Under a cargo drone, this beam hangs on two lines and carries the cargo case at its middle.

Datum: centre of the top face; y along the beam, z up.

- Two spigots with M12 threads stand on top at (6, 150) and (-6, -150), each held by a nut of 18 mm across flats below.
- The winch line comes down through one spigot, runs along the beam and leaves by the other. Two stop balls of 10 mm sit on it, and line and balls must be protected.
- The case's tab, 20 mm along x and 24 mm along y, enters from below up to z = -17. A 6 mm lock pin with a grip of 45 mm passes through it along x, at y = 0, z = -24.
- The case's lid lies at z = -33.
- Load at the middle: 779 N at full thrust.
- Outdoors; one per drone, 30 a year.

The line has to run inside the beam, so a rectangular tube does both jobs. I saw it from 6061 tube, 40 x 30 x 2 mm, to a length of 340 mm. The open ends let nuts and stop balls in.

The width of 40 mm suits the pin's 45 mm grip, so its balls open clear of the far wall. The height of 30 mm leaves 3 mm above the lid.

The middle is the weak place, since the tab's slot and the pin's holes lie there. The moment is 779 x 300 / 4 = 58 N m. With slot and holes taken off, the section still has about 24,000 mm⁴, and the stress is 46 MPa.

The slot is 20.6 x 31 mm. It guides the tab closely across the beam, with 0.3 mm a side, and loosely along it, so the case is easy to bring in. The pin's holes are 6.1 mm, and the spigots' 12.5 mm holes go through the top wall only.

CAD program (OpenSCAD, mm):

```openscad
// Hook bar.

$fn = 96;

LOCK_PLAY = 0.1;
DRUM_W = 9;
DRUM_WEB = 3;
LINE_Y = 150;  // two falls, this far from the middle, which keep the case square
// gap and pin: above the lid
HOOK_W = 40;
HOOK_H = 30;
HOOK_WALL = 2;
HOOK_L = 340;
HOOK_GAP = 3;
HOOK_PIN_Z = 9;
TAB_L = 24;
TAB_PLAY = 0.3;
SPIGOT_CLEAR = 12.5;  // M12
YOKE_T = 20;
CASE_PIN_D = 6;

GROOVE = (DRUM_W + DRUM_WEB) / 2;
DOCKS = [[GROOVE, LINE_Y], [-GROOVE, -LINE_Y]];
HOOK_PIN_DROP = HOOK_GAP + HOOK_H - HOOK_PIN_Z;

eps = 0.01;

module tab_slot() {
    r = 3;
    offset(r)
        square([YOKE_T + 2 * TAB_PLAY - 2 * r, TAB_L + 7 - 2 * r], center = true);
}

// Its top lies on z = 0. The line runs down one spigot, along the bar and up the other, so that both come home.
module hook_bar() {
    difference() {
        translate([0, 0, -HOOK_H / 2])
            difference() {
                cube([HOOK_W, HOOK_L, HOOK_H], center = true);
                cube([HOOK_W - 2 * HOOK_WALL, HOOK_L + 2 * eps, HOOK_H - 2 * HOOK_WALL], center = true);
            }

        for (p = DOCKS)
            translate([p[0], p[1], -HOOK_WALL - eps])
                cylinder(d = SPIGOT_CLEAR, h = HOOK_WALL + 2 * eps);

        translate([0, 0, -HOOK_PIN_DROP])
            rotate([0, 90, 0])
                cylinder(d = CASE_PIN_D + LOCK_PLAY, h = HOOK_W + 2 * eps, center = true);

        translate([0, 0, -HOOK_H - eps])
            linear_extrude(HOOK_WALL + 2 * eps)
                tab_slot();
    }
}

hook_bar();
```
